Three bronze pads guide the rear face of an ironworker's shearing slide and take the blades' sideways thrust. Each needs a carrier that sets it from outside the frame and brings it out for replacement. Distances run rearward from the slide's face.
- Frame plate: from 2 to 52 mm, tapped M60 x 2 right through.
- Pad: 56.9 mm across and 14 mm thick, running on the slide. Its rear spigot is 49.9 mm across and 5.5 mm long, with an end face 47.9 mm across and a 5 mm grease hole through it.
- Lock nut: M60 x 2, 11 mm high, on the plate's outer face.
- Setting: to a few hundredths of a millimetre, with a spanner.
- Thrust: allow 120 kN on one pad, a tenth of the largest cut; to be tested.
- Grease nipple M8 x 1 at the outer end.
- 900 a year, for 300 machines.

Setting, locking, greasing and removal all happen from behind, so one threaded plug does them together. It is turned from C45 bright bar and blackened, with a milled hexagon 36 mm across.

The M60 x 2 thread has a core of about 57.8 mm, so there is room for the 56.9 mm pad to pass through the plate with its plug. One turn moves the pad 2 mm; 6 degrees on the spanner is 0.03 mm.

A cup 50 mm across and 5 mm deep holds the pad's spigot. The spigot is 0.5 mm longer than the cup, so the pad seats on the floor and not on the rim. There the thrust gives 120,000 / 1,780 mm² = 67 N/mm².

The spigot has 0.1 mm of play in the cup, so a plain cup can leave the pad behind in the plate when the plug is unscrewed. An M3 hole is therefore tapped through the cup's wall, 2.5 mm from the rim. With the pad pushed home on the floor, an M3 x 3 set screw in this hole grips the spigot. The wall measures (57.8 - 50) / 2 = 3.9 mm up to the thread's core, so the 3 mm screw stays clear of the plate's thread.

The thread runs to 68 mm from the slide, 5 mm beyond the lock nut, and the 10 mm hexagon follows. A 5 mm hole along the axis feeds grease from the nipple to the pad.

The part in OpenSCAD (millimetres):

```openscad
// Pad plug. Carries a rear pad in its cup.
// z = 0 is the cup's floor, 14 mm from the slide's face; z runs rearward.

$fn = 96;

NIPPLE_D = 8;
NIPPLE_DEEP = 10;
GREASE_WAY = 5;
PAD_SPIGOT = 50;
PLUG_THREAD = 60;
PLUG_L = 64;
PLUG_CUP = 5;
PLUG_HEXAGON = [36, 10];  // across flats, height
GRIP_SCREW = 3;  // M3 x 3 set screw that holds the pad's spigot
GRIP_SCREW_AT = 2.5;  // from the cup's rim
eps = 0.01;

module hexagon(across) {
    circle(d = across / cos(30), $fn = 6);
}

module disc(diameter, z0, z1) {
    translate([0, 0, z0])
        cylinder(d = diameter, h = z1 - z0);
}

// Revolves a profile of [diameter, z] about z.
module turned(profile) {
    rotate_extrude()
        polygon([for (p = profile) [p[0] / 2, p[1]]]);
}

// The plug with its hexagon, grease way and nipple hole; point is the profile up to the thread.
module pad_screw(thread, length, spanner, point) {
    across = spanner[0];
    head = spanner[1];
    difference() {
        union() {
            turned(concat([[0, 0]], point, [[thread, length - head], [0, length - head]]));
            translate([0, 0, length - head - eps])
                linear_extrude(head + eps)
                    hexagon(across);
        }
        disc(GREASE_WAY, -eps, length + eps);
        disc(NIPPLE_D, length - NIPPLE_DEEP, length + eps);
    }
}

difference() {
    pad_screw(PLUG_THREAD, PLUG_L, PLUG_HEXAGON, [
        [PAD_SPIGOT, 0],
        [PAD_SPIGOT, -PLUG_CUP],
        [PLUG_THREAD - 3, -PLUG_CUP],
        [PLUG_THREAD, 1.5 - PLUG_CUP]
    ]);
    // Tapped hole through one side of the cup's wall
    translate([0, 0, GRIP_SCREW_AT - PLUG_CUP])
        rotate([0, 90, 0])
            disc(GRIP_SCREW, 0, PLUG_THREAD / 2 + eps);
}
```
